One of two toothed parts that together pull a link track. It sits on the motor side of the pair.

- Track: pins 7.8 mm apart, each inside a round eye of 4 mm diameter. The pin line passes 24.93 mm from the axis and bends by only 9 degrees here, so nothing but tooth shape keeps the track down.
- The teeth enter pockets 4.3 mm wide, open to 3.7 mm above the line between two pins. The track must be able to shift 0.8 mm sideways.
- Drive: a 10 mm round coupling with a flat 4 mm from its centre.
- The partner is tied on by three M3 pillars on a 20 mm circle, and its teeth must line up with these.
- Stall torque 0.9 N m, a pull of 36 N that may fall on one tooth.
- Dusty floors; 4,000 a year.

With so little wrap, a sloping tooth would throw the track off. Twenty teeth fit the pin line, since 7.8 / (2 sin 9°) = 24.93 mm. Each flank is an arc of 5.6 mm radius about the neighbouring seat, so it pushes along the link. Seats of 2.2 mm radius give the eyes 0.2 mm of play. The tips reach 3.3 mm above the line between two pins, inside the pocket's 3.7.

The disc is 2.5 mm 5052 aluminium, which leaves 0.9 mm each side in the pocket. A tooth is 3.4 mm wide at the pins, so 36 N shears it at only 4 MPa. Laser cutting makes this profile without a press tool, which 4,000 a year would hardly repay.

The D-shaped centre hole keys on the coupling's flat with 0.1 mm of play. Twenty teeth do not divide by three, so a partner fitted a third of a turn out would have its teeth out of line. A 3 mm index hole prevents that. Three windows lighten the disc.

The part in CadQuery (millimetres):

```python
"""Inner sprocket disc."""

import math
import cadquery as cq

SHEET = 2.5
M3_HOLE = 3.2
PITCH = 7.8
EYE_R = 2
TEETH, SEAT_PLAY = 20, 0.2
PITCH_R = PITCH / 2 / math.sin(math.pi / TEETH)
SEAT_R = EYE_R + SEAT_PLAY
FLANK_R = PITCH - SEAT_R
TOOTH_TIP_R = 1.1
SPROCKET_BOLT_R = 10
SPROCKET_WINDOW = (11.5, 18.5, 66)
COUPLING_D = 10
COUPLING_FLAT = 4
COUPLING_PLAY = 0.2
INDEX_R, INDEX_D, WINDOW_CORNER = 17, 3, 1.3


def polar(r, degrees):
    return r * math.cos(math.radians(degrees)), r * math.sin(math.radians(degrees))


def turned(point, degrees):
    x, y = point
    return polar(math.hypot(x, y), math.degrees(math.atan2(y, x)) + degrees)


def disc_openings(bolt_r, window):
    """Three screw holes, three windows between them, and the index hole that lines a pair of discs up."""
    inner, outer, angle = window
    pane = (
        cq.Workplane("XY")
        .moveTo(*polar(inner, -angle / 2))
        .lineTo(*polar(outer, -angle / 2))
        .threePointArc((outer, 0), polar(outer, angle / 2))
        .lineTo(*polar(inner, angle / 2))
        .threePointArc((inner, 0), polar(inner, -angle / 2))
        .close()
        .extrude(SHEET)
        .edges("|Z")
        .fillet(WINDOW_CORNER)
    )
    openings = (
        cq.Workplane("XY")
        .polarArray(bolt_r, 60, 360, 3)
        .circle(M3_HOLE / 2)
        .extrude(SHEET)
        .union(cq.Workplane("XY").center(-INDEX_R, 0).circle(INDEX_D / 2).extrude(SHEET))
    )
    for k in range(3):
        openings = openings.union(pane.rotate((0, 0, 0), (0, 0, 1), k * 120))
    return openings


def toothed_disc():
    """A tooth stands on +x, between two seats for the links' eyes."""
    step = 360 / TEETH
    behind = cq.Vector(*polar(PITCH_R, -step / 2))
    tip_centre = cq.Vector(behind.x + math.sqrt((FLANK_R - TOOTH_TIP_R) ** 2 - (PITCH / 2) ** 2), 0)
    root = behind + cq.Vector(0, FLANK_R)
    shoulder = behind + (tip_centre - behind).normalized() * FLANK_R
    flank = behind + (root + shoulder - behind * 2).normalized() * FLANK_R
    tooth = [  # middle and end of each arc
        ((flank.x, -flank.y), (shoulder.x, -shoulder.y)),
        ((tip_centre.x + TOOTH_TIP_R, 0), (shoulder.x, shoulder.y)),
        ((flank.x, flank.y), (root.x, root.y)),
        (polar(PITCH_R - SEAT_R, step / 2), turned((root.x, -root.y), step)),
    ]
    outline = cq.Workplane("XY").moveTo(root.x, -root.y)
    for k in range(TEETH):
        for middle, end in tooth:
            outline = outline.threePointArc(turned(middle, k * step), turned(end, k * step))
    return outline.close().extrude(SHEET).cut(disc_openings(SPROCKET_BOLT_R, SPROCKET_WINDOW))


# keys on the coupling's flat
bore_r = (COUPLING_D + COUPLING_PLAY) / 2
flat_x = COUPLING_FLAT + COUPLING_PLAY / 2
flat_y = math.sqrt(bore_r**2 - flat_x**2)
bore = (
    cq.Workplane("XY")
    .moveTo(flat_x, -flat_y)
    .lineTo(flat_x, flat_y)
    .threePointArc((-bore_r, 0), (flat_x, -flat_y))
    .close()
    .extrude(SHEET)
)

result = toothed_disc().cut(bore)
```
